Screw heads and dowel holes in the top plate of a laboratory stage need covering, to keep out dirt and dropped screws.

- The cover lies in a recess 1 mm deep, shaped as a piece of a ring: 38 mm inner and 60 mm outer radius from the plate's centre, sides 25° apart, corners of 2.5 mm radius.
- The screw heads beneath end 0.2 mm below the recess floor.
- Customers bolt flat fixtures across the plate, so nothing may stand above its face.
- No mechanical load. It must come off for a rare repair.
- Dry indoor use, handled and wiped.
- 450 a year.

Nothing loads this cover, so it can be a flat piece of thin sheet. I take 0.5 mm stainless 304, which needs no coating to stand handling and wiping, and laser-cut the outline.

The outline follows the recess with 0.2 mm of play all round. That lets the cover drop in without fitting, and its corners shrink to 2.3 mm to keep the gap even.

At 0.5 mm thick in a 1 mm recess, its face lies 0.5 mm below the plate. A fixture therefore never rests on it, even with some adhesive underneath. It is bonded to the recess floor, because screws would need heads of their own in that depth. For a repair it has to be prised up and bonded again, and a plain outline would give no hold for that: the gap round it is only 0.2 mm wide, and its edge lies flat on the floor. So the cover has a notch 4 mm wide and 3 mm deep in the middle of one straight side. Of the plate's designer I ask a blind hole in the recess floor there, 4 mm in diameter and 1 mm deep, centred on the notch's inner edge, 3.2 mm from the recess's side. Half of that hole lies under the cover, so a small screwdriver can get beneath the edge. The floor is at least 2.5 mm thick there, and the blind hole stays 2 mm clear of the screw and dowel holes, so with adhesive all round it they stay covered.

CAD program (build123d, mm):

```python
"""Top cap."""

import math
from build123d import *

CAP_IN, CAP_OUT, CAP_ANGLE, CAP_R = 38, 60, 25, 2.5
CAP_T = 0.5
CAP_PLAY = 0.2
PRISE_W, PRISE_DEPTH = 4, 3  # a notch for a screwdriver, over a blind hole in the recess floor


def sin(degrees):
    return math.sin(math.radians(degrees))


def cos(degrees):
    return math.cos(math.radians(degrees))


def polar(radius, angle, across=0):
    """A point so far out along a direction, and so far to its left."""
    return (radius * cos(angle) - across * sin(angle), radius * sin(angle) + across * cos(angle))


def sector(inner, outer, angle, corner, play=0.0):
    """A piece of a ring with round corners, about +x, less some play all round."""
    with BuildSketch() as outline:
        Circle(outer - play)
        Circle(inner + play, mode=Mode.SUBTRACT)
        with Locations((play / sin(angle / 2), 0)):
            Polygon((0, 0), polar(2 * outer, -angle / 2), polar(2 * outer, angle / 2), align=None, mode=Mode.INTERSECT)
        fillet([v for v in outline.vertices() if abs(v.Y) > 1], corner - play)
    return outline.sketch


def cap_outline(play=0.0):
    return sector(CAP_IN, CAP_OUT, CAP_ANGLE, CAP_R, play)


def prise_notch():
    """In the middle of one straight side, open to the edge."""
    with BuildSketch() as outline:
        with Locations(Location(polar((CAP_IN + CAP_OUT) / 2, -CAP_ANGLE / 2, CAP_PLAY), -CAP_ANGLE / 2)):
            Rectangle(PRISE_W, 2 * PRISE_DEPTH)
    return outline.sketch


with BuildPart() as cap:
    extrude(cap_outline(CAP_PLAY), CAP_T)
    extrude(prise_notch(), CAP_T, mode=Mode.SUBTRACT)

result = cap.part
```
